- Closes the rear of a small geared drive for a toy robot; five drives a robot, 300,000 covers a year.
- Datum: output axis at x 0, y 0, output face at z 0, rear toward -z.
- The case ends at z -24. Nothing may pass z -30: a bracket swings 0.4 mm behind it.
- Four 1.4 mm tapping screws arrive from the case at x -6.5 and 19.3, y ±7.9; their tips reach z -28.2. The case has 3.6 mm seats, 0.55 deep, round them.
- A circuit board's underside lies at z -24, its edge at x -7.6. Two sockets hang from it, 7.9 wide and 4.8 high, centred on x 9, with mouths at y ±12.4.
- The motor, at x 16.2, ends at z -26.8 and must not slide out. Its two solder tags, at y ±4, reach z -28.6.
- At the ankles a 3.8 mm pivot with a 4.6 mm barb enters on the axis, 2.3 deep, under up to 10 N.
- Dry indoor use.

Six millimetres of height must hold sockets, motor end and pivot. The sockets set the floor: 4.8 mm plus 0.05 leaves it 1.15 mm thick. The side walls are 1.2 mm, and the cover widens round the sockets, with a window 8.1 mm wide at each mouth.

Four bosses with 1.1 mm holes take the screws' threads. Each ends in a 3.5 mm spigot, 0.5 high, that centres the cover on the case. One rib stops 0.05 mm behind the motor, and another supports the board's edge, so neither needs a fastener.

On the axis a boss holds a blind hole, 4 mm wide and 2.6 deep, with a 5 mm step, 0.8 deep, where the pivot's barb turns freely. Every cover has it, though only the ankles use it: one mould then serves all five drives.

ABS, moulded in two plain halves. The core closes against the cavity in the socket windows, so no slide is needed.

CAD program (FreeCAD, mm):

```python
"""Bottom cover."""

import math
import FreeCAD as App
import Part
from FreeCAD import Vector

EASE = 0.05  # gap behind the sockets and the motor
STEP = 5
STEP_DEEP = 0.8
DRAFT, ROUND_DRAFT = 0.5, 1  # walls deeper than 3 lean by half a degree, round ones by one; bores are straight
SOCKET_WIDE = 7.9
SOCKET_HIGH = 4.8
SERVO_X, SERVO_HIGH, BAND, COVER_WIDE = (-9, 27), 30, (-24, -6), 21
SERVO_HALF, SERVO_MID, SERVO_WALL = 15, 9, 1.2
SERVO_SCREWS = [(x, y) for x in (-6.5, 19.3) for y in (-7.9, 7.9)]
SERVO_BOSS, SERVO_SPIGOT = 4.6, 3.5
DECK = (-11.8, -10.6)
CHAMBER_X = (-7.8, 10)
MOTOR_X = 16.2
MOTOR_LONG = 15
SERVO_SOCKET_Y = 12.4
PIVOT, PIVOT_DEEP = 4, 2.6  # second pivot in the bottom cover


def about(half, centre=0):
    return centre - half, centre + half


def rect(u, v, z, r=0):
    (x0, x1), (y0, y1) = u, v
    if not r:
        return Part.makePolygon([Vector(x0, y0, z), Vector(x1, y0, z), Vector(x1, y1, z), Vector(x0, y1, z), Vector(x0, y0, z)])
    up = Vector(0, 0, 1)
    return Part.Wire([
        Part.makeLine(Vector(x0 + r, y0, z), Vector(x1 - r, y0, z)),
        Part.makeCircle(r, Vector(x1 - r, y0 + r, z), up, 270, 360),
        Part.makeLine(Vector(x1, y0 + r, z), Vector(x1, y1 - r, z)),
        Part.makeCircle(r, Vector(x1 - r, y1 - r, z), up, 0, 90),
        Part.makeLine(Vector(x1 - r, y1, z), Vector(x0 + r, y1, z)),
        Part.makeCircle(r, Vector(x0 + r, y1 - r, z), up, 90, 180),
        Part.makeLine(Vector(x0, y1 - r, z), Vector(x0, y0 + r, z)),
        Part.makeCircle(r, Vector(x0 + r, y0 + r, z), up, 180, 270),
    ])


def block(u, v, start, end, r=0):
    """Makes a rectangular block along z, with draft from start to end."""
    lean = abs(end - start) * math.tan(math.radians(DRAFT))
    small = rect((u[0] + lean, u[1] - lean), (v[0] + lean, v[1] - lean), end, r - lean if r else 0)
    return Part.makeLoft([rect(u, v, start, r), small], True, True)


def rods(d, start, end, centres=((0, 0),)):
    """Makes straight cylinders from start up to end."""
    return [Part.makeCylinder(d / 2, end - start, Vector(x, y, start)) for x, y in centres]


top, low = BAND[0], -SERVO_HIGH
floor = top - SOCKET_HIGH - EASE

cover = block(SERVO_X, about(COVER_WIDE / 2), top, low, 2)
cover = cover.fuse(block(about(5.2, SERVO_MID), about(SERVO_SOCKET_Y + 0.1), top, low + 0.1, 0.5)).removeSplitter()
cover = cover.cut(block((CHAMBER_X[0], SERVO_X[1] - SERVO_WALL), about(COVER_WIDE / 2 - SERVO_WALL), top, floor, 1))
cover = cover.cut(block(about(SOCKET_WIDE / 2 + 0.1, SERVO_MID), about(SERVO_HALF), top, floor)).removeSplitter()

boss_top = SERVO_BOSS / 2 - (top - floor) * math.tan(math.radians(ROUND_DRAFT))
bosses = [Part.makeCone(SERVO_BOSS / 2, boss_top, top - floor, Vector(x, y, floor)) for x, y in SERVO_SCREWS]
cover = cover.fuse(bosses).removeSplitter()
cover = cover.fuse(rods(SERVO_SPIGOT, top, top + 0.5, SERVO_SCREWS)).removeSplitter()
cover = cover.cut(rods(1.1, floor, top + 0.5, SERVO_SCREWS))
cover = cover.cut(rods(2.6, low, low + 0.4, SERVO_SCREWS))

cover = cover.fuse(rods(PIVOT + 2.2, floor, low + PIVOT_DEEP + 1)).removeSplitter()
cover = cover.cut(rods(PIVOT, low, low + PIVOT_DEEP))
cover = cover.cut(rods(STEP, low, low + STEP_DEEP))

motor_rest = Part.makeBox(1.2, 4, DECK[0] - MOTOR_LONG - EASE - floor, Vector(MOTOR_X - 0.6, -2, floor))  # holds the motor up
board_rest = block((CHAMBER_X[0] - 0.3, CHAMBER_X[0] + 1), about(1.5), floor, top)  # holds the board up
cover = cover.fuse([motor_rest, board_rest]).removeSplitter()

result = cover
Part.show(result)
```
